Growers see this panel first, so it should be dark and glossy. It covers the front of a robot's box frame, 400 mm wide and 225 high, and keeps splashes out. It carries nothing. Take the middle of the bottom edge as datum.

The aluminium frame has upright M5 slots 187.5 mm to each side, and each of the panel's screws has a 15 mm washer. A battery carrier stands in front and is screwed to the frame through the panel, on four sleeves 10 mm across and 4 mm long: 38 mm to each side, at heights 12.5 and 212.5 mm. The battery's weight must not reach the panel. On the centre line, at 158 mm, a latch passes through; its nut is 18.5 mm over the corners, and its 21 mm knob goes through the panel with the carrier.

In the sun the panel may warm from 20 to 60 °C. We need ten a year, at low cost.

Black acrylic is glossy as bought, so it needs no paint, and a laser cuts the outline and every hole in one go. The sheet is 3 mm thick, with 2 mm corner radii.

Its drawback is growth with heat. From the middle to a screw, 187.5 mm away, it grows more than the aluminium frame by 187.5 × 47e-6 × 40 = 0.35 mm if both are equally warm, and by 187.5 × 70e-6 × 40 = 0.53 mm if the frame is still at 20 °C. A close hole would put that strain into the sheet and could crack it. The six screw holes are therefore 6.5 mm for M5, which gives 0.75 mm of play all round. They lie over the upright slots, at 44, 154 and 181 mm. The screws are tightened to only 1 N m, about 1000 N, which puts 7 MPa on the acrylic under their 15 mm washers.

The battery carrier's sleeves pass through 12 mm holes with 1 mm of play all round and stand 1 mm proud of the sheet, so the carrier clamps on the frame and never touches the panel. The latch gets a 24 mm hole, nearly 3 mm clear of the nut's corners, and 1.5 mm clear of the knob as it goes through.

The part in build123d (millimetres):

```python
"""Front panel, drawn lying flat: y is its height, from the middle of the bottom edge."""

from build123d import *

P = 25
BOX_W = 400
BOX_H = 225
BOX_Z = 210
SIDE_Y = (BOX_W - P) / 2
PANEL_T, PANEL_SCREWS = 3, (44, 71)  # screws from a corner
PANEL_HOLE = 6.5
SWITCH_HOLE = 22.3
SWITCH_Z = 345
SWITCH_KEY = (1.8, 3.2)  # for panels with switches; this one has none
CRADLE_SCREW_Y = 38
CRADLE_SLEEVE = (5.3, 10, 4)  # the cradle stands on the frame, and its sleeves pass the acrylic freely
LATCH_Z = 368
LATCH_ROOM = 24
END_HOLES = [(s * SIDE_Y, z) for s in (-1, 1) for z in (PANEL_SCREWS[0], *[BOX_H - k for k in PANEL_SCREWS])]
CRADLE_HOLES = [(s * CRADLE_SCREW_Y, z) for s in (-1, 1) for z in (P / 2, BOX_H - P / 2)]
u0 = -BOX_W / 2
u1 = BOX_W / 2
screws = END_HOLES
controls = ()
thickness = PANEL_T
openings = [(CRADLE_HOLES, CRADLE_SLEEVE[1] + 2), ([(0, LATCH_Z - BOX_Z)], LATCH_ROOM)]

with BuildPart() as piece:
    with BuildSketch():
        with Locations(((u0 + u1) / 2, BOX_H / 2)):
            RectangleRounded(u1 - u0, BOX_H, 2)
        with Locations(*screws):
            Circle(PANEL_HOLE / 2, mode=Mode.SUBTRACT)
        for places, d in openings:
            with Locations(*places):
                Circle(d / 2, mode=Mode.SUBTRACT)
        for x in controls:
            with Locations((x, SWITCH_Z - BOX_Z)):
                Circle(SWITCH_HOLE / 2, mode=Mode.SUBTRACT)
                Rectangle(SWITCH_KEY[1], SWITCH_HOLE / 2 + SWITCH_KEY[0], align=(Align.CENTER, Align.MIN), mode=Mode.SUBTRACT)
    extrude(amount=thickness)

result = piece.part
```
